- Closes the underside of a gripper's jaw housing while two moving jaws pass through it.
- Datum: centre of the outer face, z into the housing, x along travel.
- Seat: 3 mm deep, 54 mm wide between two lips, with round ends of 49.5 mm radius. M2 threads at (±44, 0) and (±41, ±21.5).
- Four M3 screws at (±44.5, ±12.5), with heads 5.5 mm across, seated at z = 9.8, are driven before the cover goes on. Those at (44.5, −12.5) and (−44.5, 12.5) must stay in reach.
- Jaw tongues: 11 × 7 mm, corners 2.2 mm, at y = −12.5 and +12.5. Each one's centre runs from x = −13 to +13, in opposite directions. The racks that they stand on run behind the cover, with their nearest face at z = 3.3.
- Each tongue carries a runner outside, 68 × 11 mm, centred on it, with its back at z = 1.5. Nothing may rub, because the grip is set as low as 2 N.
- Splashed with coolant and chips; no working load beyond knocks.
- Yearly need: 1,200.

The cover has to let the tongues through and still give dirt a long way in. Each tongue sweeps 37 mm, so its slot is 39 mm long and 7.8 mm wide: 1 mm free at each end and 0.4 mm at each side.

The slot lies in the floor of a groove 11.6 mm wide and 1.7 mm deep. The runner moves in that groove with 0.3 mm at its sides and 0.2 mm behind it, so it hides the slot without touching. The grooves run out at both ends, so the runners push dirt out. The floor that remains is 1.3 mm thick, which is enough for a piece that carries nothing. The cover's back, at z = 3, stays 0.3 mm clear of the racks.

All features open to the outer face or go right through. The cover can therefore be milled in one set-up from 6061 plate of its own 3 mm thickness. Six countersunk screws leave the face flush, and a cut-out at each end keeps one M3 screw in reach. The cover hides the other two.

CAD program (FreeCAD, mm):

```python
"""Jaw cover."""

import math

import FreeCAD as App
import Part
from FreeCAD import Vector

CLEARANCE = {2: 2.4, 2.5: 2.9, 3: 3.4, 6: 6.6}
SUNK_HEAD = {2: 4.48, 3: 6.72}  # ISO 10642
EDGE = 0.3  # chamfer round the outer face
JAW_TRAVEL = 26
TONGUE_Y = 12.5
TONGUE_L = 11
TONGUE_CORNER = 2.2
JAW_R = 49.5
POCKET_CORNER = 3.2
MOUTH_X = 40
COVER_T, COVER_HALF, COVER_PLAY = 3, 27, 0.1
SLOT_L, SLOT_W = TONGUE_L + JAW_TRAVEL + 2, 7.8
RUNNER_W = 11
RUNNER_PLAY = 0.3
CHANNEL_W, CHANNEL_Z = RUNNER_W + 2 * RUNNER_PLAY, 1.7
COVER_SCREW = 2
COVER_SCREW_X = 44
COVER_CORNER_X = 41
COVER_CORNER_Y = 21.5


def grid(dx, dy, x=0, y=0):
    """The four corners of a hole pattern."""
    return [(x + i * dx / 2, y + j * dy / 2) for i, j in ((1, 1), (-1, 1), (-1, -1), (1, -1))]


COVER_SCREWS = [(COVER_SCREW_X, 0), (-COVER_SCREW_X, 0), *grid(2 * COVER_CORNER_X, 2 * COVER_CORNER_Y)]


def rounded_rectangle(length, width, radius, x, y):
    """A face in XY with round corners, centred on (x, y)."""
    centres = grid(length - 2 * radius, width - 2 * radius, x, y)
    arcs = [
        Part.makeCircle(radius, Vector(cx, cy, 0), Vector(0, 0, 1), 90 * i, 90 * (i + 1))
        for i, (cx, cy) in enumerate(centres)
    ]
    edges = []
    for arc, following in zip(arcs, arcs[1:] + arcs[:1]):
        edges += [arc, Part.makeLine(arc.Vertexes[-1].Point, following.Vertexes[0].Point)]
    return Part.Face(Part.Wire(edges))


def mouth_outline(y):
    """The cut-out in the +x end that keeps an M3 screw in reach, in line with a runner's groove."""
    length = JAW_R - MOUTH_X + POCKET_CORNER
    return rounded_rectangle(length, CHANNEL_W, POCKET_CORNER, MOUTH_X + length / 2, y)


def cover_outline():
    y = COVER_HALF - COVER_PLAY
    x = math.sqrt(JAW_R**2 - y**2)
    return Part.Face(Part.Wire([
        Part.Arc(Vector(x, -y, 0), Vector(JAW_R, 0, 0), Vector(x, y, 0)).toShape(),
        Part.makeLine(Vector(x, y, 0), Vector(-x, y, 0)),
        Part.Arc(Vector(-x, y, 0), Vector(-JAW_R, 0, 0), Vector(-x, -y, 0)).toShape(),
        Part.makeLine(Vector(-x, -y, 0), Vector(x, -y, 0)),
    ]))


def cover_slot():
    return rounded_rectangle(SLOT_L, SLOT_W, TONGUE_CORNER, 0, -TONGUE_Y)


cover = cover_outline().extrude(Vector(0, 0, COVER_T))
cover = cover.makeChamfer(EDGE, [e for e in cover.Edges if abs(e.CenterOfMass.z) < 0.001])

for y in (-TONGUE_Y, TONGUE_Y):  # grooves for the runners; both ends are open, so dirt is pushed out
    cover = cover.cut(Part.makeBox(3 * JAW_R, CHANNEL_W, CHANNEL_Z, Vector(-1.5 * JAW_R, y - CHANNEL_W / 2, 0)))

for turn in (0, 180):
    for outline in (cover_slot(), mouth_outline(-TONGUE_Y)):
        outline.rotate(Vector(0, 0, 0), Vector(0, 0, 1), turn)
        cover = cover.cut(outline.extrude(Vector(0, 0, COVER_T)))

hole_r = CLEARANCE[COVER_SCREW] / 2
head_r = SUNK_HEAD[COVER_SCREW] / 2
for x, y in COVER_SCREWS:
    cover = cover.cut(Part.makeCylinder(hole_r, COVER_T, Vector(x, y, 0)))
    cover = cover.cut(Part.makeCone(head_r, hole_r, head_r - hole_r, Vector(x, y, 0)))

result = cover.removeSplitter()
Part.show(result)
```
